One wheel in a servo's gear train has to reach down round its own bearing support. It takes its drive from a 12-tooth pinion, module 0.3, shift +0.75, 8.7 mm away, and passes about 0.27 N·m at stall to the pinion it is pressed on, at 3.75:1. With z = 0 at the lower end of the carrying pinion's teeth, the driving teeth lie at -4.9 to -3.35, while the keyed stub that takes the wheel runs from 0 to a step at 1.8 (10 teeth, module 0.3, shift +0.6, cut to 3.5 mm across). A fixed 7.8 mm tower fills the middle up to z = -0.3, with a 4.5 mm bush flange on it up to z = 0, another gear turns below -4.9, and above -3.2 a third leaves a radius of 5.68 mm. It runs in grease; we make 3,000 servos a year.

The drive comes in about 4 mm below the place where the wheel is held, with a fixed tower between, so a flat wheel can't do it. I make a bell: teeth on the lower rim, a sleeve round the tower and a roof on the pinion.

The ratio gives 45 teeth. At stall the tooth force is 0.27 N·m / 6.34 mm = 43 N, so a 1.2 mm face is enough. The sleeve has an 8.4 mm bore, 0.3 mm clear of the tower, and a 10.2 mm outside, 0.58 mm clear of the gear beside it. That leaves a 0.9 mm wall.

The roof is 1.7 mm thick and seats against the stub's step, so its underside stays 0.1 mm above the bush. Its broached hole follows the stub's ten teeth, with a 0.012 mm press on their tips and 0.01 mm play on each flank.

The bell is turned from 16MnCr5, broached, hobbed and case-hardened at the rim, where the teeth need it.

The part in build123d (millimetres):

```python
"""Second wheel. A bell that hangs over the fixed tower. The underside of its toothed rim lies on z = 0 here, which is z = -4.65 in the brief."""

import math
from build123d import *

LEAD_IN = 0.3
FIRST_PINION, SECOND_WHEEL = (0.3, 12, 0.75, 4.55, 0.015), (0.3, 45, -0.22, 13.95, 0.015)
SECOND_PINION = (0.3, 10, 0.6, 3.9, 0.008)
PRESSURE_ANGLE = 20
SECOND_STUB_D = 3.5
STUB_PRESS, STUB_BOND, KEY_PLAY, KEY_RELIEF = 0.012, 0.03, 0.01, 0.4  # play on each flank of a wheel's keys, which end this part of the module above the stub's rounded root
SECOND_WHEEL_B = 1.2
BELL_D, BELL_BORE, BELL_H, BELL_ROOF = 10.2, 8.4, 6.45, 1.7
UP = (Align.CENTER, Align.CENTER, Align.MIN)


def edges_at(shape, z):
    return shape.edges().filter_by(lambda e: all(abs((e @ t).Z - z) < 1e-5 for t in (0, 0.5, 1)))


def polar(r, angle):
    return r * math.cos(angle), r * math.sin(angle)


def root_d(gear):
    module, teeth, shift, *_ = gear
    return module * (teeth - 2.5 + 2 * shift)


def gear_outline(gear, tip_d=None, root_play=0, flank_play=0):
    """Involute teeth, the first on +X; tip_d shortens them, and the plays widen them to a hole that takes them."""
    module, teeth, shift, full_d, thinning = gear
    alpha, pitch = math.radians(PRESSURE_ANGLE), 2 * math.pi / teeth
    base, root, tip = module * teeth / 2 * math.cos(alpha), root_d(gear) / 2 + root_play, (tip_d or full_d) / 2
    start = max(base, root)

    def half(r):
        roll = math.acos(min(base / r, 1))
        return (math.pi / 2 + 2 * shift * math.tan(alpha) - thinning / module) / teeth + flank_play / base + math.tan(alpha) - alpha - math.tan(roll) + roll

    flank = [start + (tip - start) * (k / 5) ** 1.5 for k in range(6)]
    edges = []
    for at in (k * pitch for k in range(teeth)):
        for side in (-1, 1):
            edges.append(Edge.make_spline([Vector(polar(r, at + side * half(r))) for r in flank]))
            if start > root:
                edges.append(Edge.make_line(polar(root, at + side * half(start)), polar(start, at + side * half(start))))
        edges.append(Edge.make_three_point_arc(*(polar(tip, at + t * half(tip)) for t in (-1, 0, 1))))
        edges.append(Edge.make_three_point_arc(*(polar(root, at + t) for t in (half(start), pitch / 2, pitch - half(start)))))
    face = Face(Wire(edges))
    return face if face.normal_at().Z > 0 else -face


def keyed_hole(pinion, stub_d):
    """The broached hole of a wheel, tight on the tips of its pinion's shortened teeth; the thin first pinion is bonded, as a press would close its bore."""
    fit = STUB_BOND if pinion == FIRST_PINION else -STUB_PRESS
    return gear_outline(pinion, stub_d + fit, KEY_RELIEF * pinion[0], KEY_PLAY)


with BuildPart() as bell:
    extrude(gear_outline(SECOND_WHEEL), SECOND_WHEEL_B)
    Cylinder(BELL_D / 2, BELL_H, align=UP)
    chamfer(edges_at(bell, BELL_H), LEAD_IN)
    Cylinder(BELL_BORE / 2, BELL_H - BELL_ROOF, align=UP, mode=Mode.SUBTRACT)
    extrude(keyed_hole(SECOND_PINION, SECOND_STUB_D), BELL_H, mode=Mode.SUBTRACT)

result = bell.part
```
